Inside a robot's elbow, the four leads to the wrist must be held on the forearm's roll axis and also be unpluggable. Taking that axis as datum, two M3 bosses stand 2 mm above it, 33 mm to each side, with faces square to it. The holder carries two panel sockets with M12 threads (10.5 mm across flats, 14 mm nuts) and two with M9 threads (8.2 mm across flats, 11 mm nuts), all above the axis, and a rubber grommet in a 14 mm eye on it. The leads must slip into the eye from the side. The housing leaves 41 mm to each side and 47 above, with rounded upper corners; other leads, 3.5 mm thick, run forward with their centres 14 mm below the axis. Loads are hand pull on the plugs and the leads' twist over ±180°. Yearly need: 120.

Everything here lies in one plane, so a flat plate is enough: 1.5 mm S235, laser-cut and zinc plated, with no bends.

The outline is the upper part of a disc of 37 mm radius, which follows the housing's round top. It is cut off 2.5 mm below the axis to leave the way free for the leads that run forward there, and only a 22 mm lobe round the eye reaches lower. A 6 mm gap opens the eye downward, so leads go in one by one.

The sockets sit on a 56 mm circle, the small ones 18° and the large ones 55° to each side of upright. Neighbours are then over 17 mm apart, and even the nuts' corners clear each other by 3 mm. Each window has two flats with 0.2 mm of play, so a socket can't turn while its nut is tightened.

The model, in CadQuery:

```python
"""Elbow bracket. The origin lies on the roll axis, in the plane of the bosses' faces; X points up, Y to the side and Z away from the bosses."""

import math
import cadquery as cq

CLEAR = {3: 3.4, 4: 4.5, 5: 5.5, 6: 6.6, 8: 9.0}
SHEET = 1.5
EYE_GAP = 6
SHELF_R = 37
SHELF_LOW = -2.5
SHELF_EYE = 14
SHELF_LOBE = 22
SHELF_SCREWS = [(2, side * 33) for side in (1, -1)]
SIZE_1B = dict(d=12, long=32, nose=9, deep=11, flange=14, lip=1.5, socket=23, m=12, pitch=1, flats=10.5, nut=14, nut_high=2.5, slant=55)
SIZE_0B = dict(d=9.5, long=26, nose=7, deep=10, flange=10, lip=1.2, socket=20.7, m=9, pitch=0.6, flats=8.2, nut=11, nut_high=2, slant=18)
WRIST_SIZES = (SIZE_1B, SIZE_0B)
CODING = {5: ("A", 30), 6: ("B", 60)}
SOCKET_CIRCLE = 56
SOCKET_PLAY = 0.2


def flatted(size, play=0):
    """A socket's section: its thread, with two flats against turning."""
    spot = cq.Workplane("XY").center(SOCKET_CIRCLE / 2, 0)
    flats = spot.rect(2 * size["m"], size["flats"] + play).extrude(SHEET)
    return spot.circle((size["m"] + play) / 2).extrude(SHEET).intersect(flats)


def shelf():
    """The outline, with the eye open toward the bottom."""
    half = math.sqrt(SHELF_R**2 - SHELF_LOW**2)
    eye = cq.Workplane("XY").circle(SHELF_EYE / 2).extrude(SHEET)
    gap = cq.Workplane("XY").center(-SHELF_R / 2, 0).rect(SHELF_R, EYE_GAP).extrude(SHEET)
    return (
        cq.Workplane("XY")
        .moveTo(SHELF_LOW, -half)
        .threePointArc((SHELF_R, 0), (SHELF_LOW, half))
        .close()
        .extrude(SHEET)
        .union(cq.Workplane("XY").circle(SHELF_LOBE / 2).extrude(SHEET))
        .edges("|Z")
        .filter(lambda e: abs(e.Center().x - SHELF_LOW) < 1)
        .fillet(2)
        .cut(eye)
        .cut(gap)
    )


piece = shelf()
for n in CODING:
    for size in WRIST_SIZES:
        slant = size["slant"] * (1 if n == 6 else -1)
        piece = piece.cut(flatted(size, SOCKET_PLAY).rotate((0, 0, 0), (0, 0, 1), slant))

screws = cq.Workplane("XY").pushPoints(SHELF_SCREWS).circle(CLEAR[3] / 2).extrude(SHEET)
result = piece.cut(screws)
```
